This part is one side of a welded trailing arm that carries a robot's two drive wheels. It holds a wheel gearbox and turns on a pivot.

Datum: the wheel's axle; x rearward, z up, in mm.
- Gearbox: 50 pilot, four M5 x 16 screws on a 70 circle at 45°; it needs 8 of thread.
- Pivot at x -185, z -20: pressed bush, 16 outside, 8 long.
- Joined to the inner face: a 40 square tube centred at x -105, z 10, and the end of a 40 x 8 flat bar centred at x 65, z -23.
- Upward stop: a level rubber pad, face at z 38, x 60 to 80, met when the arm has swung up 3.5°.
- Loads: 240 N at the wheel on level ground, 310 N as the arm meets its upward stop, and up to 590 N when a higher crest lifts the loaded robot by that stop; the wheel's middle lies 48 outside the inner face; 44 N m peak drive torque; from a spring at x 65, 128 N on level ground and 180 N at that stop.
- Wet ground; 20 a year.

Everything this arm side connects to lies on one plane, so a flat plate does it: 7.94 mm mild steel, laser cut. That thickness matches the 8 mm bush and leaves the gearbox screws their 8 mm of thread.

The weakest section is through the pilot bore, where about 8 mm of plate stays above and 9 mm below. With 590 N at the wheel, the rubber pad presses on the tail with about 200 N. If the peak torque, the spring's 12 N m at full upward swing and the pad's 14 N m add up there, the in-plane bending stress is still only about 20 MPa. The overhung wheel then twists the plate between the bore and the tube by 26 N m, about 19 MPa of shear.

The outline stands about 6 mm past the tube's top and 7 mm past the bar's lower and rear edges, which gives the fillet welds a land. The tail's upper edge slopes by 3.5°, so it meets the rubber pad squarely at full swing.

Laser edges are too rough for the fits. The pilot bore and its screw circle are machined in one set-up, and the bush seats are reamed in line after the arm is welded. Against the wet the welded arm is powder coated, with its bores and the gearbox's seat masked.

The part in build123d (millimetres):

```python
"""Drive bracket. Drawn flat, with the axle at the origin: x rearward, y up (the brief's z). Its tail meets the rubber pad squarely at full upward swing."""

import math
from build123d import *

T79 = 7.94
SIDES = (-1, 1)  # the two signs, for holes on both sides of the axle
CLEAR = {3: 3.4, 4: 4.5, 5: 5.5, 6: 6.6, 8: 9.0}
LID_END = 750
WHEEL_D = 160
AXLE_Z = WHEEL_D / 2
PILOT_D = 50
FLANGE_PCD = 70
GEAR_FACE = 162
CASTER_H = 128
ARM_PIVOT = (-185, 60)
ARM_BUMP = 3.5
ARM_TUBE = 40
ARM_TUBE_AT = (-105, 90)
BRACKET_HALF, BRACKET_LAND = 32, 7
SPRING_X = 65
SPRING_BAR = (40, 8)
BUSH_D = 16
LUG_R = 14
PAD = (20, 14, 10)
BUMP_PAD_AT = (70, GEAR_FACE + T79 / 2)
FLOOR_Z = CASTER_H
FLANGE_HOLES = [(a * FLANGE_PCD / math.sqrt(8), b * FLANGE_PCD / math.sqrt(8)) for a in SIDES for b in SIDES]


def polar(r, degrees):
    return r * math.cos(math.radians(degrees)), r * math.sin(math.radians(degrees))


def holes(d, places, plane=Plane.XY, depth=None):
    """Holes at the places of a work plane: right through the piece, or only to this depth on either side of the plane."""
    with Locations(*[plane.location * Pos(*p) for p in places]):
        Cylinder(d / 2, 2 * (depth or LID_END), mode=Mode.SUBTRACT)


BUMP_Z = FLOOR_Z - PAD[2]
BRACKET_PIVOT = (ARM_PIVOT[0], ARM_PIVOT[1] - AXLE_Z)

(x, z), (cos, sin) = BRACKET_PIVOT, polar(1, ARM_BUMP)
tail = lambda along: (along, z + (BUMP_Z - ARM_PIVOT[1] - (along - x) * sin) / cos)
land, end = ARM_TUBE / 2 + BRACKET_LAND, SPRING_X + SPRING_BAR[0] / 2 + BRACKET_LAND
with BuildPart() as bracket:
    with BuildSketch() as outline:
        Polygon((x - LUG_R - 2, z - LUG_R), (end, z - LUG_R), tail(end), tail(BUMP_PAD_AT[0] - PAD[0]), (BRACKET_HALF, BRACKET_HALF),
                (ARM_TUBE_AT[0] - land, ARM_TUBE_AT[1] + land - AXLE_Z), (x - LUG_R - 2, z + LUG_R), align=None)
        fillet(outline.vertices(), 5)
    extrude(amount=-T79)
    holes(PILOT_D, [(0, 0)])
    holes(CLEAR[5], FLANGE_HOLES)
    holes(BUSH_D, [BRACKET_PIVOT])

result = bracket.part
```
